Draw the top cover for a very small toy quadcopter, 200,000 a year. Everything is measured from the top face of its X-shaped circuit board, at the centre.

Four motors, 4 mm in diameter, stand on a 22 mm square and rise 4.3 mm. A propeller stem of 2.1 mm turns over each, from 5.1 mm up, and the blades sweep down to 6.5 mm. An aerial wire in the middle reaches 3.0 mm. At the +x edge a switch lever, 1.3 mm wide and up to 1.2 mm high, slides 1.5 mm along y. At the +y edge a charging socket, 4.25 mm wide, reaches 2.2 mm.

The lower shell offers a spring loop outboard of each motor. Its opening is 2.4 mm wide, its inner face is 3.35 mm from the motor's axis, and its bar's lower edge is at 1.3 mm. The cover must latch there, keep the motors from leaving upward, and survive falls. Each gram counts.

Weight sets the wall: 0.7 mm, in moulded PP, which is light and bends in a fall instead of cracking.

The cover follows the board's X, with a crown 4.7 mm high over the aerial and the parts. A pod caps each motor. It is 6.4 mm wide at the board and 4.9 mm at the top, and its inner shoulder lies 0.2 mm above the motor. So the shoulder holds the motor in, but only the board sets the distance between the shells. A 2.8 mm eye clears the turning stem, and the pod ends at 5.2 mm, below the blades.

Each pod carries a barb 2.2 mm wide that reaches 4.15 mm from the motor's axis, 0.8 mm past the loop's inner face. Its lower side slopes to spread the loop, and its top at 1.2 mm catches under the bar. The mould parts along the barbs' crests, so it needs no slides. Each pod also has two slits in its shoulder.

Notches in the rim free the switch lever and the socket.

CAD program (CadQuery, mm):

```python
"""Canopy. Orange upper shell; its rim lies on z = 0."""

import math
import cadquery as cq

PITCH = 22
ARM = PITCH / math.sqrt(2)
ARM_ANGLES = (45, 135, 225, 315)  # front right, front left, rear left, rear right
SKIN = 0.7
FLIGHT_Z, FLIGHT_T = 9.9, 0.8  # the flight board's underside, measured like MOTOR_Z from the soles of the aircraft's feet, and its thickness
CANOPY_Z = FLIGHT_Z + FLIGHT_T
POD_R = 3.2
ARM_HALF = 2.55
CHEEK_CORNER, CHEEK_R, CHEEK_WAIST, CHEEK_SWEEP = 6.9, 2.2, 7.4, 9.5
CHEEK_H, CHEEK_EDGE = 3, 1.9
CANOPY_ROWS = [(15.5, ARM_HALF, 15.5, 15.5, 3), (12, ARM_HALF, 12, 12, 3.05), (9, ARM_HALF, 9, 9, 3.4),
               (7.4, ARM_HALF, 6.4, 6.4, 3.7), (5.8, 3.2, 0, 2.6, 4.7), (4.5, 4.5, 0, 0, 4.7)]
CANOPY_SECTION = [(1, 0), (0.98, 0.7), (0.7, 1), (0, 1)]  # share of the width and of the height
FLANK_STEPS = 12
POD_NECK_R, POD_NECK_Z, POD_TOP_R, POD_H = 2.75, 3.3, 2.45, 5.2
POD_EYE, SLIT_R, SLIT_W, SLIT_Z = 2.8, 1.95, 2.8, 4
POD_HEADROOM = 0.2  # over the motor, so that only the board lies between the two shells
BARB_W, BARB_REACH, BARB_TOP, BARB_FALL, BARB_CREST = 2.2, 4.15, 1.2, 0.12, 0.7
LOOP_R = 3.35
MOTOR_D = 4
MOTOR_L = 12
MOTOR_Z = 3
MOTOR_TOP = MOTOR_Z + MOTOR_L
MINI_SWITCH = (2.4, 5.2, 1.4)
MINI_LEVER = (3.4, 1.3, 0.9)
MINI_TRAVEL = 1.5
SOCKET = (4.25, 4.2, 3.2)
SOCKET_PIN = 0.3
SOCKET_PIN_Z = 1.15
SOCKET_PLAY = 0.1
SOCKET_Z = CANOPY_Z + SOCKET_PIN / 2 - SOCKET_PIN_Z


def polar(radius, angle):
    return cq.Vector(radius * math.cos(math.radians(angle)), radius * math.sin(math.radians(angle)), 0)


def tan(angle):
    return math.tan(math.radians(angle))


def contour(arcs, inset=0.0, z=0.0):
    """A wire of arcs (x, y, radius) and their tangents, anticlockwise; a negative radius is a hollow."""
    arcs = [(cq.Vector(x, y, z), r - inset) for x, y, r in arcs]
    pairs = list(zip(arcs, arcs[1:] + arcs[:1]))
    normals = [math.degrees(math.atan2((b - a).y, (b - a).x) - math.acos((ra - rb) / (b - a).Length)) for (a, ra), (b, rb) in pairs]
    edges = []
    for k, ((a, ra), (b, rb)) in enumerate(pairs):
        start, end = normals[k - 1], normals[k]
        sweep = (end - start) % 360 - (360 if ra < 0 else 0)
        edges.append(cq.Edge.makeThreePointArc(a + polar(ra, start), a + polar(ra, start + sweep / 2), a + polar(ra, end)))
        edges.append(cq.Edge.makeLine(a + polar(ra, end), b + polar(rb, end)))
    return cq.Wire.assembleEdges(edges)


def drafted(arcs, z0, z1, draft=1.0, inset=0.0):
    """A prism of a contour that has its size at z0 and narrows toward z1."""
    wires = [contour(arcs, inset + abs(z - z0) * tan(draft), z) for z in (z0, z1)]
    return cq.Workplane(obj=cq.Solid.makeLoft(wires, True))


def oblong(length, width, radius, x=0.0, y=0.0):
    """The arcs of a rectangle with round corners."""
    return [(x + i * (length / 2 - radius), y + j * (width / 2 - radius), radius) for i, j in ((1, -1), (1, 1), (-1, 1), (-1, -1))]


def brick(x0, x1, y0, y1, z0, z1):
    return cq.Workplane("XY").box(x1 - x0, y1 - y0, z1 - z0, centered=False).translate((x0, y0, z0))


def turned(*points):
    """A solid of revolution about z from (radius, z) corners; a third number rounds that corner."""
    corners = [p[:2] for p in points]
    section = cq.Sketch().polygon(corners + corners[:1])
    for r, z, edge in (p for p in points if len(p) == 3):
        section = section.reset().vertices(cq.selectors.NearestToPointSelector((r, z, 0))).fillet(edge)
    return cq.Workplane("XZ").placeSketch(section.reset()).revolve(360, (0, 0, 0), (0, 1, 0))


def at_pods(solid):
    """Four copies, one on each rotor's axis, with +x pointing outboard."""
    outboard = solid.translate((ARM, 0, 0))
    copies = [outboard.rotate((0, 0, 0), (0, 0, 1), angle).val() for angle in ARM_ANGLES]
    return cq.Workplane(obj=cq.Compound.makeCompound(copies))


def cheeks():
    """The arcs of the pillow that covers the middle of the board."""
    arcs = []
    for angle in ARM_ANGLES:
        corner, waist = polar(CHEEK_CORNER * math.sqrt(2), angle), polar(CHEEK_WAIST + CHEEK_SWEEP, angle + 45)
        arcs += [(corner.x, corner.y, CHEEK_R), (waist.x, waist.y, -CHEEK_SWEEP)]
    return arcs


def rounded_end(solid, radius):
    """The solid with the edge of its top face rounded."""
    return solid.faces(">Z").edges().fillet(radius)


def bezier_flank(rows):
    """The Bezier surface of a net of poles, taken from a loft of half an arm."""
    degree = len(rows) - 1
    arches, sections = [], []
    for step in range(FLANK_STEPS + 1):
        u = step / FLANK_STEPS
        weights = [math.comb(degree, i) * u ** i * (1 - u) ** (degree - i) for i in range(degree + 1)]
        poles = [sum((p * w for p, w in zip(column, weights)), cq.Vector(0, 0, 0)) for column in zip(*rows)]
        rim, crest = poles[0], poles[-1]
        base = cq.Vector(crest.x, crest.y, rim.z)
        arches.append(cq.Edge.makeBezier(poles))
        sections.append(cq.Wire.assembleEdges([arches[-1], cq.Edge.makeLine(crest, base), cq.Edge.makeLine(base, rim)]))
    middle = cq.Vertex.makeVertex(*arches[FLANK_STEPS // 2].positionAt(0.5).toTuple())
    return min(cq.Solid.makeLoft(sections).Faces(), key=lambda face: face.distance(middle))


def arm_form(wall=0.0):
    """The canopy's four arms and crown as one smooth solid; with a wall given, the room in them."""
    foot, net = -wall / 2, []
    for along, across, aim, crest, height in CANOPY_ROWS:
        inward = cq.Vector(1, 1, 0).normalized() if aim == 0 else cq.Vector(0, 1, 0)
        rim = cq.Vector(along, across, 0) - inward * wall
        net.append([cq.Vector(aim if wide else crest, 0, 0) * (1 - wide) + rim * wide + cq.Vector(0, 0, foot + (height - wall - foot) * high)
                    for wide, high in CANOPY_SECTION])
    flanks = [bezier_flank(net[:3]), bezier_flank(net[2:])]
    arch = net[0]
    mirrored = [cq.Vector(p.x, -p.y, p.z) for p in reversed(arch)]
    end = cq.Face.makeFromWires(cq.Wire.assembleEdges([
        cq.Edge.makeBezier(arch), cq.Edge.makeBezier(mirrored), cq.Edge.makeLine(mirrored[-1], arch[0])]))
    arm = [*flanks, *(flank.mirror("XZ") for flank in flanks), end]
    skin = [face.rotate(cq.Vector(0, 0, 0), cq.Vector(0, 0, 1), angle) for angle in ARM_ANGLES for face in arm]
    rim = [edge for face in skin for edge in face.Edges() if abs(edge.Center().z - foot) < 0.001]
    floor = cq.Face.makeFromWires(cq.Wire.combine(rim, 1e-4)[0])
    return cq.Workplane(obj=cq.Solid.makeSolid(cq.Shell.makeShell([*skin, floor])).fix())


def canopy_room(wall=SKIN):
    pillow = rounded_end(drafted(cheeks(), -0.3, CHEEK_H - wall, 2, wall), CHEEK_EDGE - wall)
    return arm_form(wall).union(pillow)


def socket_gate(z0, z1):
    """The opening that a shell's rim leaves for the charging socket."""
    return drafted(oblong(SOCKET[0] + 2 * SOCKET_PLAY, 3.4, 0.15, 0, CHEEK_WAIST), z0, z1, -1)


def canopy_notches():
    """Gates in the canopy's rim for the switch lever and the charging socket."""
    slot = MINI_LEVER[1] + MINI_TRAVEL + 0.7
    return [drafted(oblong(3, slot, 0.15, CHEEK_WAIST - 0.8, 0), -0.2, MINI_SWITCH[2] + 0.1, 3),
            socket_gate(SOCKET_Z + SOCKET[2] + SOCKET_PLAY - CANOPY_Z, -0.2)]


def pod_slits():
    """The two slits in a pod's shoulder, through which the motor shows."""
    core = cq.Workplane("XY").circle(SLIT_R).extrude(POD_H + 2)
    return brick(-POD_R - 1, POD_R + 1, -SLIT_W / 2, SLIT_W / 2, SLIT_Z, POD_H + 1).cut(core)


pod = turned((0, 0), (POD_R, 0), (POD_R - 0.05, 1.6), (POD_NECK_R, POD_NECK_Z, 3), (POD_TOP_R, POD_H, 0.4), (0, POD_H))
barb = turned((2.5, 0), (LOOP_R, 0), (BARB_REACH, BARB_CREST), (BARB_REACH, BARB_TOP - BARB_FALL), (LOOP_R, BARB_TOP), (2.5, BARB_TOP))
barb = barb.intersect(brick(0, BARB_REACH + 1, -BARB_W / 2, BARB_W / 2, 0, BARB_TOP))
seat = MOTOR_TOP + POD_HEADROOM - CANOPY_Z
socket = turned((0, -1), (MOTOR_D / 2 + 0.25, -1), (MOTOR_D / 2 + 0.25, 0), (MOTOR_D / 2 + 0.07, 0.3), (MOTOR_D / 2 + 0.02, seat),
                (POD_EYE / 2, seat), (POD_EYE / 2, POD_H + 1), (0, POD_H + 1))
canopy = (
    arm_form()
    .union(rounded_end(drafted(cheeks(), 0, CHEEK_H, 2), CHEEK_EDGE))
    .union(at_pods(pod.union(barb).cut(pod_slits())))
    .cut(canopy_room())
    .cut(at_pods(socket))
)
for notch in canopy_notches():
    canopy = canopy.cut(notch)

result = canopy
```
